- Ten joints of a small biped each need a cheek that takes the servo's torque to a bar. At 50 robots that is 500 a year.
- Datum: the servo's axis, and the bar's end face; depths count outward from that face.
- Servo horn: single arm toward the bar, 1.6 thick, outer face 2.2 deep. Hub 7 across, arm tapering from 5.6 to 4, tip 14 from the axis.
- An M2 screw, 6 long, with a head 4 across, goes through the horn's hub into the servo's shaft.
- Bar: end face 12 wide, from 15.4 to 21 off the axis, with two 1.6 mm pilots at 18.2, 8 apart and 7 deep. A channel 5.6 wide and 1.2 deep, with 45 degree sides, runs along the side toward the axis.
- Torque is 0.18 N m at stall, in both directions, and there must be no play between horn and cheek.

Torque that reverses at every step would soon show up any slack, so the horn's fit matters most. The pocket has 0.2 mm of clearance round the horn, except at ribs by the hub and near the tip. These stand 0.1 mm into each side and crush as the horn is pressed in. A flared mouth starts it straight. The centre screw then clamps a 1 mm floor onto the horn, with its head in a recess 5.5 mm wide.

The ear is 4 mm thick and 12 wide: 2.2 for the pocket, 1 for the floor and 0.8 for the recess. At the bar the torque can come as a couple on the two screws: 0.18 N m / 8 mm = 23 N on each. A tongue in the bar's channel places the ear first.

It is PETG, printed flat with the pocket up, so the layers lie in the plane of the load. The floor then prints over the recess, so it starts as two crossed bridges, which leave a clean screw hole without support.

The model, in build123d:

```python
"""Horn ear. The servo's axis is z, with outward up, and the bar lies toward +x.

z = 0 is the middle of the bar's length, so the bar's end face is at z = 18. The pocket faces down here; the ear is turned over to print.
"""

from build123d import *

HORN_TOP = 15.2
HORN_HUB, HORN_ROOT, HORN_TIP, HORN_REACH = 7, 5.6, 4, 14
CLEAR = 2.2
FIT = 0.2
LEAD_IN = 0.3
LAYER = 0.2
CRUSH, CRUSH_W, CRUSH_AT, HORN_LEAD_IN = 0.1, 2.4, 10.6, 0.6  # crush ribs stand this far into each side of a horn, at its hub and near its tip
HORN_FLOOR = 1  # the centre screw clamps this floor of the link onto the horn
SEAT = 5
FORK_W = 44
EAR_T, EAR_W, EAR_R, EAR_HOLE = 4, 12, 2, 5.5
BAR_L = FORK_W - 2 * EAR_T
ROOT = 21
BAR_T = 5.6
BAR_AT, BAR_FACE = ROOT - BAR_T / 2, ROOT - BAR_T
EAR_PITCH = 8
EAR_NOTCH = 0.7
EAR_SCREWS = [(BAR_AT, k * EAR_PITCH / 2) for k in (1, -1)]
CHANNEL_W, CHANNEL_DEEP = 5.6, 1.2
TONGUE_L = 1.6
SHIN = 36.4


def horn_outline(arms, grow=0):
    with BuildSketch() as outline:
        with PolarLocations(0, arms):
            tip = HORN_REACH - HORN_TIP / 2
            Polygon((0, -HORN_ROOT / 2 - grow), (tip, -HORN_TIP / 2 - grow), (tip, HORN_TIP / 2 + grow), (0, HORN_ROOT / 2 + grow), align=None)
        with PolarLocations(tip, arms):
            Circle(HORN_TIP / 2 + grow)
        Circle(HORN_HUB / 2 + grow)
    return outline.sketch


def horn_pocket(arms, deep):
    """A horn's seat, with its floor at z = 0: a flared mouth, and crush ribs that leave the horn no play."""
    with BuildPart() as room:
        with BuildSketch():
            add(horn_outline(arms, FIT))
            with Locations((0, 0), (CRUSH_AT, 0), (-CRUSH_AT, 0)):
                Rectangle(CRUSH_W, EAR_W, mode=Mode.SUBTRACT)
            add(horn_outline(arms, -CRUSH))
        extrude(amount=-deep)
        loft([Pos(0, 0, rise - deep) * horn_outline(arms, HORN_LEAD_IN - CRUSH - rise) for rise in (0, HORN_LEAD_IN)], ruled=True)
    return room.part


def channel_outline(fit=0):
    """The groove along the inner face of a fork's bar."""
    half, floor = CHANNEL_W / 2 - fit, CHANNEL_DEEP - fit
    with BuildSketch() as outline:
        Polygon((BAR_FACE, -half), (BAR_FACE + floor, floor - half), (BAR_FACE + floor, half - floor), (BAR_FACE, half), align=None)
        if fit:
            Rectangle(2 * ROOT, CHANNEL_W - CHANNEL_DEEP, mode=Mode.INTERSECT)
    return outline.sketch


def ear_outline():
    end = ROOT - FIT
    with BuildSketch() as outline:
        Rectangle(end, EAR_W, align=(Align.MIN, Align.CENTER))
        fillet(vertices().group_by(Axis.X)[-1], EAR_R)
        Circle(EAR_W / 2)
        with Locations((end + EAR_R * 1.5 - EAR_NOTCH, 0)):
            Circle(EAR_R * 1.5, mode=Mode.SUBTRACT)
        with Locations(*EAR_SCREWS):
            Circle(CLEAR / 2, mode=Mode.SUBTRACT)
    return outline.sketch


def cheek_blank(outline, way):
    """A cheek on the output side (way = 1) or the far side (-1), with a tongue that finds the bar's channel."""
    inner, outermost = Plane.XY.offset(way * BAR_L / 2), -1 if way > 0 else 0
    with BuildPart() as part:
        extrude(inner * outline, EAR_T, dir=(0, 0, way))
        chamfer(faces().sort_by(Axis.Z)[outermost].outer_wire().edges(), LEAD_IN)
        extrude(inner * channel_outline(FIT), TONGUE_L, dir=(0, 0, -way))
        chamfer(edges().group_by(Axis.Z)[-1 - outermost].sort_by(Axis.X)[1:], LEAD_IN)
    return part.part


SHIN_AXES = [Location(), Location((SHIN, 0, 0), (0, 0, 180))]
outline = ear_outline()
axes = SHIN_AXES[:1]

head_seat = SEAT + HORN_TOP + HORN_FLOOR
with BuildPart() as part:
    add(cheek_blank(outline, 1))
    with Locations((0, 0, SEAT + HORN_TOP)), Locations(*axes):
        add(horn_pocket(1, SEAT + HORN_TOP - BAR_L / 2), mode=Mode.SUBTRACT)
    with Locations((0, 0, FORK_W / 2)), Locations(*axes):  # the hole has a floor for the screw's head
        CounterBoreHole(CLEAR / 2, EAR_HOLE / 2, FORK_W / 2 - head_seat)
    for layers, length in ((1, EAR_HOLE), (2, CLEAR)):  # that floor starts as two crossed bridges
        with BuildSketch(Plane.XY.offset(head_seat)):
            with Locations(*axes):
                Rectangle(length, CLEAR)
        extrude(amount=-layers * LAYER, mode=Mode.SUBTRACT)

result = part.part
```
